Shelf guides in a CO2 incubator hook into four upright supports, two on each side wall, which users take off without tools and autoclave. Measured from the chamber's floor, the wall is flat from 35 to 575 mm and each support hangs on studs at 55 and 555 mm, with 5 mm necks 20.6 to 22.2 mm from the wall behind 8 mm heads; its face, 22 mm from the wall, takes the guides at steps of 40 mm or less, by hooks of 1.2 mm sheet, 12 mm high and 6 mm deep, with a throat cut 6 mm up from below. The worst load on one support is 175 N down, with 111 N on each of four shelves and one of them drawn out 250 mm, which also lifts its rear hooks with 6 N each; the chamber reaches 145 °C, and 4,000 are needed a year.

Everything must lift out by hand, but a drawn shelf must not unhook its own guide. Each slot therefore has a 13.5 mm high way in for the 12 mm hook, then a run of 7 mm sideways under solid metal and a seat 1.5 mm lower. Seated, the hook can rise 1.9 mm of the 6 mm it needs to come free. There is a seat on both sides, so one bracket suits either wall.

The keyholes work the same way: a 9 mm entry, a 5.4 mm slot and a 7 mm run to the seat. If one stud took all the load, the sheet would bear 175/(5 x 1.2) = 29 MPa.

Sixteen slots give steps of 30 mm. The bracket runs from 36 to 564 mm above the floor; raised 10 mm to come off, it still clears the upper corner.

It is a channel 46 mm wide in 1.2 mm 304L, laser-cut, folded and electropolished. Its flanges stand on the wall and leave room behind the face for the hooks.

The model, in CadQuery:

```python
"""Wall bracket.

x = 0 is the chamber's wall; z = 0 is midway between the studs, 305 mm above the chamber's floor.
DOOR_BOTTOM, DOOR_TOP, MID and NOTCHES are heights above the ground, where that floor is at 303.
"""

import cadquery as cq

SIDES = (-1, 1)
THIN = 1.2
DOOR_BOTTOM = 232
DOOR_TOP = 984
MID = (DOOR_BOTTOM + DOOR_TOP) / 2
BRACKET_W = 46
BRACKET_D = 22
STUD_SPAN = 500
LOCK_RUN, LOCK_DROP, KEYHOLE = 7, 1.5, 10
NOTCH_PITCH = 30
NOTCH_W = 2.4
NOTCH_H = 15
HOOK = 6
NOTCHES = [374 + k * NOTCH_PITCH for k in range(16)]


def channel(depth, width, r):
    """Solid block along z, with its two front edges rounded."""
    bottom, top = -STUD_SPAN / 2 - KEYHOLE - 9, STUD_SPAN / 2 + 9
    return (
        cq.Workplane("XY", origin=(0, 0, bottom))
        .box(depth, width, top - bottom, centered=(False, True, False))
        .edges("|Z and >X")
        .fillet(r)
    )


notch = (
    cq.Workplane("YZ")
    .center(0, (LOCK_DROP + NOTCH_H) / 2)
    .rect(NOTCH_W, NOTCH_H - LOCK_DROP)
    .extrude(BRACKET_D)
    .union(
        cq.Workplane("YZ")
        .center(0, LOCK_DROP + HOOK / 2 + 0.2)
        .rect(2 * LOCK_RUN + NOTCH_W, HOOK + 0.4)
        .extrude(BRACKET_D)
    )
    .union(
        cq.Workplane("YZ")
        .pushPoints([(-LOCK_RUN, LOCK_DROP), (LOCK_RUN, LOCK_DROP)])
        .rect(NOTCH_W, 2 * LOCK_DROP)
        .extrude(BRACKET_D)
    )
)

keyhole = (
    cq.Workplane("YZ")
    .center(0, -(LOCK_DROP + 0.2) / 2)
    .slot2D(LOCK_DROP - 0.2 + 5.4, 5.4, 90)
    .extrude(BRACKET_D)
    .union(
        cq.Workplane("YZ")
        .center(LOCK_RUN / 2, -LOCK_DROP)
        .slot2D(LOCK_RUN + 5.4, 5.4)
        .extrude(BRACKET_D)
    )
    .union(
        cq.Workplane("YZ")
        .center(LOCK_RUN, -(LOCK_DROP + KEYHOLE) / 2)
        .slot2D(KEYHOLE - LOCK_DROP + 5.4, 5.4, 90)
        .extrude(BRACKET_D)
    )
    .union(
        cq.Workplane("YZ")
        .center(LOCK_RUN, -KEYHOLE)
        .circle(4.5)
        .extrude(BRACKET_D)
    )
)

bracket = channel(BRACKET_D, BRACKET_W, 2 * THIN).cut(
    channel(BRACKET_D - THIN, BRACKET_W - 2 * THIN, THIN)
)
for z in NOTCHES:
    bracket = bracket.cut(notch.translate((0, 0, z - MID)))
for s in SIDES:
    bracket = bracket.cut(keyhole.translate((0, 0, s * STUD_SPAN / 2)))

result = bracket
```
